The link between shoulder and elbow of a 20 kg welding robot. Datum: shoulder axis, z toward the elbow axis at 760 mm, y along the axes, away from the motors.

- Shoulder reducer: output face at y = 72, 160 mm across, twelve M10 on a 132 mm circle, 8 mm pin on it. Peak 2,998 N m.
- Elbow reducer: face at y = 78, 130 mm across, twelve M8 on a 106 mm circle, 8 mm pin on it. Peak 1,499 N m.
- Neighbouring housings end at y = 52 (shoulder, 252 mm across) and y = 64 (elbow, 204 mm). The reducers' cases stand out of them, 186 mm across to y = 64 and 151 mm across to y = 72; the shoulder's case bolts, on a 204 mm circle, reach y = 54.
- End stops strike it at 31 kN, at y = 50, 144 mm from the shoulder axis, 18 and 34 degrees forward of upright; and at 14 kN, at y = 55, 126 mm from the elbow axis, 154 and 174 degrees forward.
- A harness up to 34 mm across enters and leaves on the two axes, on the far side, and must be protected.
- Both reducers hold grease.
- Sheet covers close the far side round the harness, each on six M5. An earth lead ends on an M5 in the shoulder hub.
- Each neighbouring housing has half of a zero mark for a 6 mm pin: the shoulder's 122 mm from its axis, level in front; the elbow's 100 mm from its axis, behind, 20 degrees below the level.
- 300 a year.

The harness wants a hollow link and the torque wants a closed box, so one cored sand casting serves both. Ductile iron is cheap, stiff, and takes the blows of the stops.

The walls are 7 mm. At the narrowest place the box is 124 mm wide and has a modulus of about 75 cm³, so even the whole 2,998 N m gives only 40 MPa. Wide bevels run along the edges.

Behind each reducer an 18 mm web carries the bolts. At the shoulder these grip 12 × 35 kN × 66 mm × 0.15 = 4,160 N m. O-ring steps inside the bolt circles keep the grease in, and each web has two threaded ports for it.

On the far side, openings of 156 and 126 mm give a hand access to bolts and harness. The hub faces stand 2 mm off the neighbouring housings. Two cast lugs meet the stops, with a thread for a buffer on each end.

The model, in CadQuery:

```python
"""Lower arm."""

import math
import cadquery as cq

ARM_LENGTH = 760
DRAFT = 1.5
PITCH = {3: 0.5, 4: 0.7, 5: 0.8, 6: 1, 8: 1.25, 10: 1.5, 12: 1.75}  # ISO 261, coarse
CLEARANCE = {3: 3.4, 4: 4.5, 5: 5.5, 6: 6.6, 8: 9, 10: 11, 12: 13.5, 16: 18}  # ISO 273, medium; M16 has 0.5 more
COUNTERBORE = {3: 6, 4: 8, 5: 10, 6: 11, 8: 15, 10: 18, 12: 20, 16: 28}
DRILL_POINT = 140
LEAD_IN = 0.5
ZERO_PIN, ZERO_DEPTH = 6, 8


def polar(r, angle):
    return r * math.cos(math.radians(angle)), r * math.sin(math.radians(angle))


def bolt_circle(d, count, start=0):
    return [polar(d / 2, start + 360 * k / count) for k in range(count)]


def near(y, x=0, z=0):
    """Faces the motor side; drawn in x and z."""
    return cq.Plane(origin=(x, y, z), xDir=(1, 0, 0), normal=(0, -1, 0))


def far(y, x=0, z=0):
    """Faces away from the motors; drawn in x and -z."""
    return cq.Plane(origin=(x, y, z), xDir=(1, 0, 0), normal=(0, 1, 0))


def outline(corners):
    """A face through corners (x, y) or (x, y, radius)."""
    clockwise = sum(a[0] * b[1] - a[1] * b[0] for a, b in zip(corners, [*corners[1:], corners[0]])) < 0
    points = [cq.Vector(c[0], c[1], 0) for c in corners[:: -1 if clockwise else 1]]
    face = cq.Face.makeFromWires(cq.Wire.makePolygon(points, close=True))
    for x, y, r in (c for c in corners if len(c) > 2):
        face = face.fillet2D(r, [min(face.Vertices(), key=lambda v: math.hypot(v.X - x, v.Y - y))])
    return face


def turn(profile, face):
    """Revolves (radius, height) corners about the face's normal."""
    half = outline(profile).moved(cq.Plane.named("XZ").location)
    return cq.Solid.revolve(half, 360, cq.Vector(0, 0, 0), cq.Vector(0, 0, 1)).moved(face.location)


def drill(face, at, *steps, pointed=False):
    """The tools for a pattern of like holes, with steps (diameter, depth), widest first. The face's normal points out of the metal."""
    profile, z = [(0, 0)], 0
    for d, depth in steps:
        profile += [(d / 2, -z), (d / 2, -depth)]
        z = depth
    tip = d / 2 / math.tan(math.radians(DRILL_POINT / 2)) if pointed else 0
    tool = turn([*profile, (0, -z - tip)], cq.Plane.named("XY"))
    return cq.Compound.makeCompound([tool.moved(face.location * cq.Location((u, v, 0))) for u, v in at])


def tapped(face, at, size, depth):
    pitch = PITCH[size]
    return drill(face, at, (size, depth), (size - pitch, depth + 3 * pitch), pointed=True)


def bore(face, steps):
    """The tool for a stepped bore, widest first, as (diameter, depth); every step has a lead-in."""
    profile, z = [(0, 0)], 0
    for d, depth in steps:
        profile += [(d / 2 + LEAD_IN, -z), (d / 2, -z - LEAD_IN), (d / 2, -depth)]
        z = depth
    return turn([*profile, (0, -z)], face)


CORD, CORD_GROOVE = 2, (2.7, 1.6)  # O-rings: cord; groove width, depth
GREASE_THREAD = (10, 1)
BUFFER_STUD = (5, 8)


class Stop:
    """A lug on the lower arm runs between two sleeves on the next link. Angles count back from upright."""

    def __init__(self, radii, y, lug, sleeve):
        self.radii = radii
        self.y = y  # of the sleeves' and the buffers' axes
        self.lug = lug  # the angles of its ends
        self.lug_face = y - sleeve / 2
        self.middle_r = sum(radii) / 2
        self.middle = sum(lug) / 2


# output_bolts: circle, count, first angle, size; pin: angle on the output's circle, diameter
REDUCER_2 = dict(output=160, pilot=186, flange=221, case=8, output_bolts=(132, 12, 15, 10), pin=(180, 8))
REDUCER_3 = dict(output=130, pilot=151, flange=183, case=6, output_bolts=(106, 12, 15, 8), pin=(180, 8))
CHEEK_FAR = 52
STOP2 = Stop((130, 158), 50, (-34, -18), 25)
R2_Y = 72
MARK2_R = 122


def shoulder_polar(r, angle):
    """A point about the shoulder axis, by its angle back from upright."""
    return polar(r, 90 - angle)


ARM_FACE, ARM_PARTING, ARM_WALL = 68, 110, 7
GREASE_ROOM = 5  # in the middle of each reducer seat
ARM_BEVEL = (26, 15)
ARM_ROWS = [  # z, front edge, back edge, far face
    (-20, -112, 98, 148), (40, -127, 90, 151), (100, -131, 70, 154), (160, -131, 51, 156), (245, -129, 31, 156), (330, -124, 18, 156),
    (415, -118, 11, 155), (500, -112, 12, 153), (585, -107, 28, 151), (660, -103, 50, 148), (720, -99, 68, 146), (775, -90, 78, 144),
]
R3_Y = 78


class Hub:
    def __init__(self, z, d, face, bevel, back, opening, unit, output):
        self.z = z
        self.d = d
        self.face = face  # toward the reducer
        self.bevel = bevel  # where the far bevel starts
        self.back = back  # diameter and height of the far face
        self.opening = opening
        self.unit = unit
        self.output = output  # height of the reducer's output face
        self.web = output + 18
        self.grease_room = unit["output_bolts"][0] - 30
        self.o_ring = self.grease_room + 6
        self.cover_depth = 10

    def seat(self):
        unit, depth = self.unit, self.output - self.face
        steps = [(unit["flange"] + 5, 3)] if self.z == 0 else []
        steps += [
            (unit["pilot"] + 3, depth - unit["case"] + 2),
            (unit["output"], depth),
            (self.o_ring + 2 * CORD, depth + CORD_GROOVE[1]),  # an O-ring lies under the flange, squeezed by a fifth
        ]
        return bore(near(self.face, 0, self.z), steps)

    def holes(self):
        circle, count, start, size = self.unit["output_bolts"]
        pin_angle, pin_d = self.unit["pin"]
        web = far(self.web, 0, self.z)
        thick = self.web - self.output
        return [
            drill(web, bolt_circle(circle, count, start), (COUNTERBORE[size], 2), (CLEARANCE[size], thick)),
            drill(near(self.output, 0, self.z), [polar(circle / 2, pin_angle)], (pin_d, 9), pointed=True),
            drill(web, [(-18, 0), (18, 0)], (GREASE_THREAD[0], thick - GREASE_ROOM)),
            drill(far(self.back[1], 0, self.z), bolt_circle(self.opening + 16, 6), (5, self.cover_depth)),
        ]


SHOULDER_HUB = Hub(0, 251, CHEEK_FAR + 2, 120, (196, 160), 156, REDUCER_2, R2_Y)
ELBOW_HUB = Hub(ARM_LENGTH, 205, 66, 128, (168, 154), 126, REDUCER_3, R3_Y)
HUBS = SHOULDER_HUB, ELBOW_HUB
STOP3 = Stop((108, 144), 55, (-154, -174), 16)
STOPS = STOP2, STOP3
MARK3_R, MARK3_ANGLE = 100, 20  # below the level, behind
ARM_MARKS = (SHOULDER_HUB, MARK2_R, 180), (ELBOW_HUB, MARK3_R, -MARK3_ANGLE)


def lug_end(hub, stop, end):
    """The face of a stop lug that carries a buffer."""
    x, z = shoulder_polar(stop.middle_r, stop.lug[end])
    way = shoulder_polar(1, stop.lug[end] + math.copysign(90, stop.lug[end] - stop.lug[1 - end]))
    return cq.Plane(origin=(x, stop.y, hub.z + z), xDir=(0, 1, 0), normal=(way[0], 0, way[1]))


EARTH_BOSS = (135, 44, 16, 6)  # in the shoulder hub: angle, radius, diameter, height; left bare
EARTH_FACE = far(SHOULDER_HUB.web + EARTH_BOSS[3], *polar(EARTH_BOSS[1], -EARTH_BOSS[0]))


def arm_section(z, ahead, behind, back, wall=0):
    a, b, low, high = ahead + wall, behind - wall, ARM_FACE + wall, back - wall
    wide, deep = ARM_BEVEL[0] - wall / 3, ARM_BEVEL[1] - wall / 3
    corners = [(a, ARM_PARTING), (a + 1, low + deep, 5), (a + wide, low, 8), (b - wide + 6, low, 8), (b - 1, low + deep, 5),
               (b, ARM_PARTING), (b - 1, high - deep, 5), (b - wide + 6, high, 8), (a + wide, high, 8), (a + 1, high - deep, 5)]
    return outline(corners).moved(cq.Location((0, 0, z))).outerWire()


def arm_skin():
    skin = cq.Workplane(obj=cq.Solid.makeLoft([arm_section(*row) for row in ARM_ROWS]))
    for hub in HUBS:
        r, (d, back) = hub.d / 2, hub.back
        skin = skin.union(turn(
            [(0, hub.face), (r - 1.5, hub.face), (r, ARM_PARTING), (r - 0.5, hub.bevel, 10), (d / 2, back), (0, back)],
            far(0, 0, hub.z),
        ))
    for hub, stop in zip(HUBS, STOPS):
        (inner, outer), (a, b), middle = stop.radii, stop.lug, stop.middle
        lug = outline([
            shoulder_polar(inner, a), (*shoulder_polar(outer, a), 3), (*shoulder_polar(outer + 1, middle), 30),
            (*shoulder_polar(outer, b), 3), shoulder_polar(inner, b), (*shoulder_polar(inner + 1, middle), 30),
        ]).moved(near(ARM_FACE + 5, 0, hub.z).location)
        skin = skin.union(cq.Solid.extrudeLinear(lug, cq.Vector(0, stop.lug_face - ARM_FACE - 5, 0), DRAFT))
    for hub in HUBS:
        r, floor = hub.grease_room / 2, hub.output + GREASE_ROOM
        skin = skin.cut(turn([(0, hub.face - 5), (r + 1, hub.face - 5), (r, floor, 3), (0, floor)], far(0, 0, hub.z)))
    return skin


def arm_room():
    """The cable way."""
    room = cq.Workplane(obj=cq.Solid.makeLoft([arm_section(*row, ARM_WALL) for row in ARM_ROWS[1:-1]]))
    for hub in HUBS:
        axis = far(0, 0, hub.z)
        ring_top = hub.back[1] - hub.cover_depth
        r = hub.d / 2 + 2
        room = room.cut(turn([(0, hub.face - 1), (r, hub.face - 1), (r, hub.web - 1), (0, hub.web - 1)], axis))
        r = hub.d / 2 - ARM_WALL - 2
        room = room.union(turn(
            [(0, hub.web), (r, hub.web, 6), (r, hub.bevel - 3, 6), (hub.back[0] / 2 - 3, ring_top, 3),
             (hub.opening / 2, ring_top), (hub.opening / 2, hub.back[1] + 10), (0, hub.back[1] + 10)],
            axis,
        ))
    d, high = EARTH_BOSS[2:]
    return room.cut(turn([(0, -high), (d / 2 + 1, -high), (d / 2, 0), (0, 0)], EARTH_FACE))


arm = arm_skin().cut(arm_room())

for hub in HUBS:
    arm = arm.cut(hub.seat())
for hub in HUBS:
    for holes in hub.holes():
        arm = arm.cut(holes)

for hub, stop in zip(HUBS, STOPS):
    for end in (0, 1):
        arm = arm.cut(tapped(lug_end(hub, stop, end), [(0, 0)], BUFFER_STUD[0], BUFFER_STUD[1] + 2))
    # for a block that shortens the range
    arm = arm.cut(tapped(near(stop.lug_face, 0, hub.z), [shoulder_polar(stop.middle_r, stop.middle)], 6, 10))
arm = arm.cut(tapped(EARTH_FACE, [(0, 0)], 5, 8))

# Half of each zero mark. A 6 mm gauge pin lies in both halves only when their axis is at zero.
for hub, r, angle in ARM_MARKS:
    notch = (
        cq.Workplane(near(hub.face, 0, hub.z))
        .pushPoints([polar(r + ZERO_PIN, angle)])
        .slot2D(3 * ZERO_PIN, ZERO_PIN, angle)
        .extrude(-ZERO_DEPTH)
    )
    arm = arm.cut(notch)

result = arm
```
